Two heel plates, 12 mm thick and 100 mm apart inside, connect a log crane's jib to the 85 mm boss of its knuckle pin. When the crane slews with the jib hanging, they are twisted by about 14 kNm about the line from pin to jib. A wall is needed between them on the throat side. From the pin's axis, the jib's underside, flat but for its 12 mm corner radii, lies 168 mm away, and the throat edge of the plates rises at 61.5° to it. An opposite wall, already fixed, runs nearly parallel, 75 mm away between mid-planes. 120 a year.

Two separate plates resist twist poorly; closed into a box they resist it well. The missing wall is a plain rectangle of 10 mm S355 plate, 100 mm wide, which fits between the heel plates. In a box of 75 by about 112 mm, 14 kNm makes 14,000,000/(2 × 75 × 112) = 833 N/mm of shear flow, or 83 MPa in this wall.

The wall lies at 61.5° to the jib, with its outer face 42.5 mm from the pin's axis, level with the boss's outside. It starts 27.4 mm along from the axis. There its inner edge just touches the boss, and the opening on the outer side forms a groove for the weld. Its far end, 214 mm along, is bevelled at 60° so that it lies on the flat of the jib's underside, the middle 76 mm, to within 0.4 mm. Beside each heel plate the jib's rounded corner leaves a gap that widens to 12 mm, which the weld must fill.

CAD program (CadQuery, mm):

```python
"""Heel web.

X runs along the wall from abreast of the pin's axis, Y along that axis from midway between the heel plates.
Z = 0 is the wall's outer face; the pin's axis lies at Z = 42.5.
"""

from math import asin, atan2, cos, degrees, hypot, radians, sin, sqrt, tan
import cadquery as cq


def heading(a, b):
    return degrees(atan2(b[1] - a[1], b[0] - a[0]))


ROOT_BOSS_D = 85
JIB_H = 150
JIB_W = 100
JIB_Y = 243
HEEL_R = 60
HEEL_THROAT = (165, 178)
HEEL_ANGLE = heading((0, 0), HEEL_THROAT) + degrees(asin(HEEL_R / hypot(*HEEL_THROAT)))
HEEL_WEB_T = 10
HEEL_BEVEL = 60
HEEL_WEB_IN = ROOT_BOSS_D / 2 - HEEL_WEB_T
HEEL_WEB_FROM = sqrt((ROOT_BOSS_D / 2) ** 2 - HEEL_WEB_IN ** 2)

angle = HEEL_ANGLE
off = -ROOT_BOSS_D / 2

tip = (JIB_Y - JIB_H / 2 - off * cos(radians(angle))) / sin(radians(angle))

result = (
    cq.Workplane("XZ")
    .polyline([
        (HEEL_WEB_FROM, 0),
        (tip, 0),
        (tip - HEEL_WEB_T / tan(radians(HEEL_BEVEL)), HEEL_WEB_T),
        (HEEL_WEB_FROM, HEEL_WEB_T),
    ])
    .close()
    .extrude(JIB_W / 2, both=True)
)
```
